Sixteen wires pass from the wet side of a water purifier up into its electrical compartment, through an open notch in the compartment's floor. The notch must be closed against spray.

Datum: the middle of the notch's root, at half the floor's thickness; x points to the open mouth.

- The notch is 23 mm deep, 30 mm wide at the mouth and 27.6 mm at the root.
- The floor is 2.2 mm thick at the mouth and 2.6 mm at the root.
- A foam seal 4 mm wide later presses on the floor's edge at x 23 and must find an unbroken line there.
- Wires are 1.5 mm over their insulation, in four groups of two and two groups of four. Their plugs are fitted after threading.
- It is pushed in by hand, without glue.
- Air is damp, at 2 to 35 °C.
- 3,000 a year.

A notch open on one side lets the grommet slide in from the mouth, so it needs a groove on three sides. EPDM stands damp air and gives enough to grip. It is transfer moulded, with a slide for the groove.

The core is 0.2 mm larger than the notch on each side and at the root. The groove is 2.2 mm wide, so the floor, thicker towards the root, is pinched more the further the grommet goes in. Lips of 1.5 mm above and below overlap the root by 3 mm and the sides by at least 2.5 mm.

The core runs on to x 23, flush with the floor's edge, while the lips stop at x 22. The foam therefore meets one continuous edge.

Each wire has its own 1.5 mm hole. The holes lie in six rows 3 mm apart, at 2.5 mm pitch, which leaves at least 1 mm of rubber between them.

The part in FreeCAD (millimetres):

```python
"""Wire grommet. It fills the notch in the dry corner's floor; each wire is drawn through a hole of its own"""

import FreeCAD as App
import Part
from FreeCAD import Vector
from math import radians, tan

PANEL_HALF = 115
RIM = 2.2
WIRE_GAP_X = 92
WIRE_GAP_W = 30
WIRE_GAP_DRAFT = 3
SOCKETS = {"supply": (-26, 23, 2, "VH"), "screen": (-10, 23, 4, "XH"), "level": (24, 23, 4, "XA"), "pump": (-27, -23, 2, "XH"),
           "inlet valve": (-15, -23, 2, "XH"), "flush valve": (-3, -23, 2, "XH"), "pressure": (9, -23, 2, "PH"), "cell": (24, -23, 4, "PH")}
WIRE_PITCH, WIRE_D = 2.5, 1.5
LANES = {name: 3 * k for k, name in enumerate(("pressure", "flush valve", "cell", "pump", "inlet valve", "screen"), 1)}  # through the grommet


def rise(run, angle):
    return run * tan(radians(angle))


deep, half = PANEL_HALF - WIRE_GAP_X, WIRE_GAP_W / 2 + 0.2

side = [(deep, half), (-0.2, half - rise(deep, WIRE_GAP_DRAFT))]
points = [Vector(x, y, -RIM / 2) for x, y in side + [(x, -y) for x, y in reversed(side)]]
core = Part.Face(Part.makePolygon(points + points[:1])).extrude(Vector(0, 0, RIM))

flange = Part.makeBox(deep + 2, WIRE_GAP_W + 5, 1.5, Vector(deep / 2 - 2 - (deep + 2) / 2, -(WIRE_GAP_W + 5) / 2, RIM / 2))
flange = flange.makeFillet(2, [e for e in flange.Edges if e.BoundBox.ZLength > 1])
grommet = core.multiFuse([flange, flange.mirror(Vector(0, 0, 0), Vector(0, 0, 1))]).removeSplitter()

holes = []
for name, lane in LANES.items():
    count = SOCKETS[name][2]
    for i in range(count):
        y = (i - (count - 1) / 2) * WIRE_PITCH
        holes.append(Part.makeCylinder(WIRE_D / 2, RIM + 5, Vector(lane, y, -(RIM + 5) / 2)))
grommet = grommet.cut(Part.makeCompound(holes))

result = grommet
Part.show(result)
```
